Carry an EDM machine's table and oil tank along X; 120 a year. Datum: way plane; y back from the V's centre; x right from mid-travel. Travel ±225 mm.

- Saddle ways: 90° V, 28 deep; flat, 76 wide, at y 394. Liners: 1.5. Oil grooves, x −340 to 230, stay covered by 50 at each end.
- Table and tank: 15 kN on eight 40 mm pads, height 75. Six M12 pads: x 0, ±300; y 87, 387. Two with 12 mm dowels: x ±300, y 237.
- Nut bracket: height 51, x 117.5, y 117; four M10 on 23 x 44.
- Fixed handwheel about y 117, height −29: radius 75, x 450 to 620; crank sweep 67, to x 710. Hands need room above.
- Stop faces: x ±245, y 267, heights −13 to 12.
- Wipers: M4, ±20 from each way's centre, height 12, both ends.
- Scale: back face, two M4, 585 apart, height 48.
- Lifting eyes: four M12 in the top, x ±300; y −23, 427.

The grooves set the length: 570 mm of groove, 450 mm of travel and 50 mm of cover at each end make 1,120 mm.

I choose GJL-300, sand cast and stress-relieved before milling. It gives a damped, stable body, and cores can lighten it. Two 106 mm bands run over the ways, joined by a 21 mm plate. Open pockets lighten the bands. The 40 mm ribs between them stand under the rear table pads.

The underside forms a ridge for the V and a flat sole, both set back for the liners. A boss takes the nut bracket, and a 40 mm lug meets the stops: 245 − 20 gives 225 mm each way.

The right end is forked, 120 mm deep. A closed plate would leave only 16 mm above the crank's sweep. With the fork, the space reaches the tank floor, 37 mm above it.

The model, in FreeCAD:

```python
"""Slide. The brief's datum lies at x 115, y -97, z 885 here; the axes point the same way."""

import math
import FreeCAD as App
import Part
from FreeCAD import Vector

SIDES = (-1, 1)
CLEAR = {3: 3.4, 4: 4.5, 5: 5.5, 6: 6.6, 8: 9, 10: 11, 12: 13.5, 16: 17.5, 20: 22}  # ISO 273, medium
SINK = {3: 6.5, 4: 8, 5: 10, 6: 11, 8: 15, 10: 18, 12: 20, 16: 26}  # DIN 974 counterbores
DRAFT, STOCK, COVE = 1, 4, 6  # castings: degrees of draft, metal left on machined faces, radius of inside corners
PRESS = 0.02  # a pressed pin's hole is reamed so much under its size; the slide's dowel holes, half as much


def grid(xs, ys, zs):
    return [Vector(x, y, z) for x in xs for y in ys for z in zs]


def both(half, middle=0):
    return middle - half, middle + half


X_AT = 115
Y_AT = 140
VEE_DEEP = 28
LINER_T = 1.5
WAY_HALF = 38
VEE_HALF = VEE_DEEP + 2  # what covers a V
X_VEE_Y, X_FLAT_Y, X_WAY_Z = -97, 297, 885
SADDLE_EAVE = 845
SADDLE_TOP = 872
WING_HALF = 445
SLIDE_X, SLIDE_Y, SLIDE_CEILING, SLIDE_TOP = (-500, 620), (-165, 365), 936, 960
FORK_X, FORK_Y = 500, (X_VEE_Y + VEE_HALF, X_FLAT_Y - WAY_HALF + 1)
SLIDE_BANDS = (SLIDE_Y[0], X_VEE_Y + WAY_HALF), (X_FLAT_Y - WAY_HALF, SLIDE_Y[1])
STOP_W = 50
STOP_H = 25
STOP_LUG = 40
X_STOP_Y, X_LUG_TIP = 170, SADDLE_TOP + 6
WIPER_SCREW_YS = [*both(20, X_VEE_Y), *both(20, X_FLAT_Y)]
SLIDE_EYES = grid(both(300, X_AT), (-120, 330), [SLIDE_TOP])
BRACKET_L = 45
X_SCREW_Y = 20
X_NUT_X = WING_HALF + 5 - 195
HANGER_SCREWS = grid((X_NUT_X - 11, X_NUT_X + 11 - BRACKET_L), both(22, X_SCREW_Y), [SLIDE_CEILING + 13])
TABLE_H = 150
TABLE_SCREWS = grid((-300, 0, 300), both(150), [TABLE_H - 23])
TABLE_PAD_T = 5
TABLE_DOWELS = grid(both(300), [0], [-20])
SCALE_EXTRA = 138
X_MEASURE = 470
SCALE_SCREWS = grid(both((X_MEASURE + SCALE_EXTRA) / 2 - 11.5, X_AT), [SLIDE_Y[1]], [930 + 3])
TABLE = Vector(X_AT, Y_AT, SLIDE_TOP + TABLE_PAD_T)


def block(x0, x1, y0, y1, z0, z1):
    return Part.makeBox(abs(x1 - x0), abs(y1 - y0), abs(z1 - z0), Vector(min(x0, x1), min(y0, y1), min(z0, z1)))


def rect(u0, u1, v0, v1, radius, z):
    """A rectangular wire with rounded corners at a height."""
    centres = [(u0 + radius, v0 + radius), (u1 - radius, v0 + radius), (u1 - radius, v1 - radius), (u0 + radius, v1 - radius)]
    arcs = [
        Part.makeCircle(radius, Vector(u, v, z), Vector(0, 0, 1), start, start + 90)
        for (u, v), start in zip(centres, (180, 270, 0, 90))
    ]
    edges = []
    for arc, following in zip(arcs, arcs[1:] + arcs[:1]):
        edges += [arc, Part.makeLine(arc.Vertexes[-1].Point, following.Vertexes[0].Point)]
    return Part.Wire(edges)


def tapered(u0, u1, v0, v1, radius, start, end, cove=0, draft=DRAFT):
    """A solid whose outline narrows by the draft from start to end along Z, with its far edges rounded."""
    d = abs(end - start) * math.tan(math.radians(draft))
    near = rect(u0, u1, v0, v1, radius, start)
    far = rect(u0 + d, u1 - d, v0 + d, v1 - d, radius - d, end)
    solid = Part.makeLoft([near, far], True, True)
    if cove:
        solid = solid.makeFillet(cove, [e for e in solid.Edges if abs(e.CenterOfMass.z - end) < 0.01])
    return solid


def rounds(places, d, z0, z1, way=Vector(0, 0, 1)):
    """A cylinder from z0 to z1 along the way from each place."""
    return [Part.makeCylinder(d / 2, z1 - z0, place + way * z0, way) for place in places]


def clear_holes(screws, size, grip, sink):
    """Clearance holes under screws' heads, counterbored to the depth sink."""
    return rounds(screws, CLEAR[size], -grip, 0) + rounds(screws, SINK[size], 0, sink)


def tapped_holes(places, size, depth, way=Vector(0, 0, 1)):
    """Threads that go down from faces that look the given way."""
    return rounds(places, size, -depth, 0, way)


def vee_ridge(u, top):
    """What runs in the saddle's V, a liner's thickness off each flank; from right to left."""
    apex, sole = top - VEE_DEEP + LINER_T * math.sqrt(2), top + LINER_T
    half = sole - apex
    return [(u + half, sole), (u + 5, apex + 5), (u - 5, apex + 5), (u - half, sole)]


def slide_soles():
    """What is cut away under the slide's two bands, to leave the ridge and the flat."""
    sole, (vee, flat) = X_WAY_Z + LINER_T, [(y0 - 10, y1 + 10) for y0, y1 in SLIDE_BANDS]
    points = [(vee[0], SADDLE_EAVE), (vee[1], SADDLE_EAVE), (vee[1], sole), *vee_ridge(X_VEE_Y, X_WAY_Z), (vee[0], sole)]
    wire = Part.makePolygon([Vector(SLIDE_X[0], y, z) for y, z in points + points[:1]])
    under_vee = Part.Face(wire).extrude(Vector(SLIDE_X[1] - SLIDE_X[0], 0, 0))
    return [under_vee, block(*SLIDE_X, *flat, SADDLE_EAVE, sole)]


def slide_casting():
    """Parted at the top."""
    left, right, ceiling, nut = SLIDE_X[0] - STOCK - 1, SLIDE_X[1] + STOCK + 1, SLIDE_CEILING + 3, X_NUT_X - BRACKET_L / 2
    front, back = SLIDE_Y[0], SLIDE_Y[1] + STOCK + 1
    top, bottom = SLIDE_TOP + STOCK, SADDLE_EAVE + 5
    casting = tapered(left, right, front, back, 12, top, bottom)
    casting = casting.cut(tapered(FORK_X, right + 30, *FORK_Y, 20, top, bottom, draft=-DRAFT))
    tunnel = tapered(SLIDE_X[0] + 15, right + 30, X_VEE_Y + WAY_HALF, X_FLAT_Y - WAY_HALF, 12, SADDLE_EAVE, ceiling, COVE)
    casting = casting.cut(tunnel)  # tunnel over the X screw and its dial
    lug = tapered(*both(STOP_LUG / 2 + STOCK, X_AT), *both(STOP_W / 2, X_STOP_Y), 4, ceiling, X_LUG_TIP)
    casting = casting.fuse(lug).removeSplitter()
    # Rounds the root of the lug
    root = [
        e for e in casting.Edges
        if abs(e.CenterOfMass.z - ceiling) < 0.01
        and abs(e.CenterOfMass.x - X_AT) < STOP_LUG
        and abs(e.CenterOfMass.y - X_STOP_Y) < STOP_W
    ]
    casting = casting.makeFillet(COVE - 1, root)
    boss = tapered(*both(28, nut), *both(40, X_SCREW_Y), 4, ceiling, SLIDE_CEILING - STOCK)
    return casting.fuse(boss).removeSplitter()


def slide_pockets(y0, y1):
    """Cored from above, between the ribs over a way"""
    ribs = [X_AT + 300 * k for k in (-2, -1, 0, 1)] + [SLIDE_X[1] + 5]
    backs = [y1, y1, y1, FORK_Y[0] if y1 < FORK_Y[1] else y1]
    return [
        tapered(left + 20, right - 20, y0 + 15, back - 15, 12, SLIDE_TOP + STOCK, X_WAY_Z + 24, COVE)
        for left, right, back in zip(ribs, ribs[1:], backs)
    ]


def slide_faces():
    """Machined faces of the casting; each is the box that the cutter clears."""
    (left, right), (front, back), low, high = SLIDE_X, SLIDE_Y, SADDLE_EAVE, SLIDE_TOP + 10
    return [
        block(left - 10, right + 10, front - 10, back + 10, SLIDE_TOP, high),
        block(left - 10, left, front - 10, back + 10, low, high),
        block(right, right + 10, front - 10, back + 10, low, high),
        block(left - 10, right + 10, back, back + 10, low, high),
        block(left - 10, left + 40, SLIDE_BANDS[0][1], SLIDE_BANDS[1][0], low, X_WAY_Z + LINER_T),
        block(*both(32, X_NUT_X - BRACKET_L / 2), *both(44, X_SCREW_Y), low, SLIDE_CEILING),
        *[block(X_AT + s * STOP_LUG / 2, X_AT + s * 70, *both(STOP_W / 2 + 5, X_STOP_Y), low, SADDLE_TOP + STOP_H + 5) for s in SIDES],
    ]


slide = slide_casting()
for band in SLIDE_BANDS:
    slide = slide.cut(slide_pockets(*band))
for box in slide_faces():
    slide = slide.cut(box)
for sole in slide_soles():
    slide = slide.cut(sole)

holes = clear_holes(HANGER_SCREWS, 10, 13, 11)
holes += rounds([TABLE + p for p in TABLE_SCREWS], 12, -154, -132)
holes += rounds([TABLE + p for p in TABLE_DOWELS], 12 - PRESS / 2, -10, 20)
holes += tapped_holes(SLIDE_EYES, 12, 24)
holes += tapped_holes(SCALE_SCREWS, 4, 9, Vector(0, 1, 0))
for x, side in zip(SLIDE_X, SIDES):
    holes += tapped_holes(grid([x], WIPER_SCREW_YS, [X_WAY_Z + 12]), 4, 9, Vector(side, 0, 0))
slide = slide.cut(holes)

result = slide.removeSplitter()
Part.show(result)
```
